- Closes the palm of a robot's right hand and is the face that 35 mm handrails and bags rest against.
- Datum: wrist axis; +x to the thumb, y out of the palm, z toward the forearm.
- It lies on the palm at y = 9 and must cover an opening from z = −19 to −59, |x| up to 28, full of tendon housings.
- Screws, 2.9 mm tapping, at (x, z) = (−19.5, −21) and (13.5, −55.5).
- Fingers bend toward +y. At 90° their skins come up to z = −75.5 at x = 25.5, −81.5 at x = 3.5, −74.5 at x = −19 and −64.5 at x = −37. The pins at their roots, 7.5 mm above these lines, should be covered too.
- The faces of the finger roots lie at y = 8. Beside the little finger the palm rounds off: at z = −45 it is at y = 9 at x = −34, and at y = 7.1 at x = −38. Beside the index finger it falls to y = 8.2 at x = 32, z = −57.
- The thumb's bearing lugs stand at x = 19 to 33, z = −12 to −36. Under the upper one a block for two tendon housings reaches to x = 17.2, at z = −15 to −21.
- Nothing may catch on cloth; 4 a year.

This is a cover that is also gripped against, so it needs a smooth outside and an edge that follows four fingers. I print it in PA12 powder, where a wavy outline costs nothing extra.

The plate is 6 mm thick. Its lower edge dips and rises with the finger roots and stays about 5 to 6 mm short of the bent fingers' skins. On the thumb's side it is cut back to x = 16 above z = −39, which leaves 3 mm to the lugs and 1.2 mm to the block under the upper one.

A spherical hollow of 60 mm radius takes 3 mm out of the middle and is about 37 mm across. At its deepest 3 mm of plate is left. Both screws stand outside the hollow, where their heads sink into the full thickness with 2.5 mm of nylon under them.

The outer edge is rounded to 2.5 mm in front, so that bags slide over it. Behind, a flat plate would still catch cloth: it would stand 1 mm off the finger roots, up to 1.9 mm off the palm's side by the little finger and, at x = 32, up to 0.8 mm off it by the index finger. So the back has a skirt that reaches down to about 0.2 mm from the roots and the palm. Its depth changes all along the edge, and where the palm itself comes up to y = 9 there is none. I therefore start with a plate 2 mm thicker and cut the palm's own shape out of its back, grown by 0.2 mm.

Between the roots the skirt reaches up to the palm's lower end, which leaves no groove behind it. Beside the index finger the edge leans in to x = 31.3 at its lower end, so that it ends over the root and not beside it.

The part in CadQuery (millimetres):

```python
"""Right palm plate."""

import math
import cadquery as cq

TAP_CLEAR = 3.3
TAP_HEAD = 6.2
SEAT_T = 2.5
PALM_PLATE = [(-16, -15, 3), (22, -15, 4), (31, -34, 30), (42, -52, 12), (42, -59, 3), (29, -60.5, 8), (20, -70, 7), (9, -69.5, 10), (-3.5, -77, 9), (-15, -70, 12), (-31.3, -70.5, 4),
              (-32, -42, 3), (-16, -39, 3)]
PALM_SEAT_Y = 9
PALM_SCREWS = [(19.5, -21), (-13.5, -55.5)]
# The left palm's outside; rows are z, x from, x to, y from, y to, fullness
PALM_ROWS = [(-4, -25, 28, -6.5, 5, 4), (-14, -28, 31, -11.5, 10.5, 3.2), (-24, -34, 34, -16, 13, 2.8), (-40, -41, 40, -18, 13, 2.8), (-53, -41, 45, -16, 12, 2.8),
             (-64, -37, 46, -12, 10, 3.2), (-76, -34, 44, -8, 8, 4)]
# It ends below along this line, here with 0.25 of play; beyond that only the finger roots stand
PALM_END = [(-50, 0), (52, 0), (52, -50.25), (45, -55.75), (29.2, -55.75), (27.2, -65.75), (11.1, -65.75), (4.6, -72.75), (-11.6, -72.75), (-17.6, -66.75), (-33.5, -66.75),
            (-50, -60.25)]
FINGER_ROOTS = (8, -45.5)  # y of their faces; z just above the highest
SKIRT_H, SKIRT_PLAY = 2, 0.2  # the most that the skirt can reach behind the seat; its distance from palm and roots


def level(y):
    """A workplane square to the y axis, with x and z as its coordinates; negative extrusions go towards +y."""
    return cq.Workplane("XZ", origin=(0, y, 0))


def corners(points):
    """Start, middle and end of each rounded corner of a polygon of (u, v, radius)."""
    out = []
    for before, here, after in zip(points[-1:] + points[:-1], points, points[1:] + points[:1]):
        radius, p = here[2], cq.Vector(*here[:2])
        u, v = (cq.Vector(*before[:2]) - p).normalized(), (cq.Vector(*after[:2]) - p).normalized()
        half = u.getAngle(v) / 2
        leg, middle = radius / math.tan(half), radius / math.sin(half) - radius
        out.append([(q.x, q.y) for q in (p + u * leg, p + (u + v).normalized() * middle, p + v * leg)])
    return out


def outline(y, points):
    """A closed sketch with rounded corners, square to the y axis."""
    bends = corners(points)
    sketch = level(y).moveTo(*bends[-1][2])
    for start, middle, end in bends:
        sketch = sketch.lineTo(*start).threePointArc(middle, end)
    return sketch.close()


def evened(rows, steps, count):
    """Rows at even steps, on curves that pass through the given ones and never overshoot them."""
    rates = [[(v - u) / h for u, v in zip(a, b)] for a, b, h in zip(rows, rows[1:], steps)]
    slopes = [rates[0], *([2 * p * q / (p + q) if p * q > 0 else 0 for p, q in zip(a, b)] for a, b in zip(rates, rates[1:])), rates[-1]]
    out = []
    for i in range(count):
        s, k = i * sum(steps) / (count - 1), 0
        while k < len(steps) - 1 and s > steps[k]:
            s, k = s - steps[k], k + 1
        t, h = s / steps[k], steps[k]
        out.append([(1 + 2 * t) * (1 - t) ** 2 * a + t * (1 - t) ** 2 * h * p + t * t * (3 - 2 * t) * b + t * t * (t - 1) * h * q
                    for a, b, p, q in zip(rows[k], rows[k + 1], slopes[k], slopes[k + 1])])
    return out


def section(z, x0, x1, y0, y1, n):
    """A level oval; n is 2 for an ellipse and 5 for a nearly square one."""
    points = []
    for k in range(24):
        c, s = math.cos(math.radians(15 * k + 90)), math.sin(math.radians(15 * k + 90))
        reach = (abs(c) ** n + abs(s) ** n) ** (-1 / n)
        points.append(cq.Vector((x0 + x1) / 2 + (x1 - x0) / 2 * c * reach, (y0 + y1) / 2 + (y1 - y0) / 2 * s * reach, z))
    return cq.Wire.assembleEdges([cq.Edge.makeSpline(points, periodic=True, parameters=[float(k) for k in range(25)])])


def sculpted(rows):
    """A smooth body through rows of ovals."""
    steps = [math.hypot(b[0] - a[0], max(abs(v - u) for u, v in zip(a[1:5], b[1:5]))) for a, b in zip(rows, rows[1:])]
    return cq.Workplane(obj=cq.Solid.makeLoft([section(*row) for row in evened(rows, steps, 22)]))


def palm_behind():
    """What the plate's back must clear: the palm up to the seat, and the finger roots, both with the skirt's play."""
    play, (face, top) = SKIRT_PLAY, FINGER_ROOTS
    grown = [(z, x0 - play, x1 + play, y0 - play, y1 + play, n) for z, x0, x1, y0, y1, n in PALM_ROWS]
    palm = sculpted(grown).intersect(level(0).polyline(PALM_END).close().extrude(-PALM_SEAT_Y), clean=False)
    roots = cq.Workplane("XY", origin=(0, 0, -90)).box(120, face + play, top + 90, centered=(True, False, False))
    return palm, roots


def make_left_palm_plate():
    plate = outline(PALM_SEAT_Y - SKIRT_H, PALM_PLATE).extrude(-(SKIRT_H + 6))
    plate = plate.faces(">Y").edges().fillet(2.5)
    hollow = cq.Plane(origin=(2, PALM_SEAT_Y + 63, -38), xDir=(0, -1, 0.1), normal=(1, 0, 0))
    plate = plate.cut(cq.Workplane(hollow).sphere(60))  # the hollow of the hand
    plate = plate.cut(level(0).pushPoints(PALM_SCREWS).circle(TAP_CLEAR / 2).extrude(-20))
    seat = PALM_SEAT_Y + SEAT_T
    plate = plate.cut(level(seat).pushPoints(PALM_SCREWS).circle(TAP_HEAD / 2).extrude(seat - 20))
    palm, roots = palm_behind()
    return plate.cut(palm, clean=False).cut(roots, clean=False)  # leaves the seat, and the skirt that keeps cloth out


def make_right_palm_plate():
    return make_left_palm_plate().mirror("YZ")


result = make_right_palm_plate()
```
